- Ties together the two long sides of a welding table's frame at mid-length, and carries the inner rails between them.
- Datum: the member's centre; y along it.
- Side rails, 60 wide x 100 high, have their inner faces at y = ±351.
- Inner rails of the same size butt against both flanks at y = ±127. All tops and undersides must be flush.
- Leg plates, 135 mm square, are welded across the joints from below at y = ±343.5.
- A clamp slot runs directly above, so nothing may rise above the rail tops.
- Load: 3,700 N down at each of y = ±127. Sinking at the middle at most 0.25 mm.
- One per table, 500 a year; welded and powder coated.

Flush faces above and below call for the neighbours' height, so this is the same stock tube, 60 x 100 x 4 mm in S355, sawn square to 702 mm.

I check it as a beam on the side rails' centrelines, 762 mm apart. Each load acts 254 mm from its support: 3,700 x 254 = 0.94e6 N mm. Over a section modulus of about 30,600 mm³ that is 31 MPa. The middle sinks about 0.18 mm, inside the limit.

Square ends butt against the side rails' inner faces, and the weld seams fill the gaps at the rails' rounded edges, which closes the tube. A 6 mm vent in the underside, 175.5 mm from the centre, releases gas during welding and stays clear of the leg plates. The top is left plain for the clamps above it.

The model, in build123d:

```python
"""Cross member, centred on the origin. It is drawn along x, which is the brief's y."""

from build123d import *

GRID = 50.8
RAILS, RAIL_PITCH = 4, 5 * GRID
RAIL_W, RAIL_H, RAIL_R = 60, 100, 8
RAIL_WALL, VENT_D = 4, 6
FRAME_W = (RAILS - 1) * RAIL_PITCH + RAIL_W
CROSS_L = FRAME_W - 2 * RAIL_W


def vent_x(length):
    return length / 4


length = CROSS_L
mitred = False

with BuildPart() as tube:
    with BuildSketch(Plane.YZ):
        RectangleRounded(RAIL_W, RAIL_H, RAIL_R)
        RectangleRounded(RAIL_W - 2 * RAIL_WALL, RAIL_H - 2 * RAIL_WALL, RAIL_R - RAIL_WALL, mode=Mode.SUBTRACT)
    extrude(amount=length / 2, both=True)
    if mitred:
        for end in (-1, 1):
            split(bisect_by=Plane((end * (length - RAIL_W) / 2, 0, 0), z_dir=(end, 1, 0)), keep=Keep.BOTTOM)
    with Locations((vent_x(length), 0, -RAIL_H / 2)):
        Hole(VENT_D / 2, RAIL_WALL)  # vent for welding

result = tube.part
```
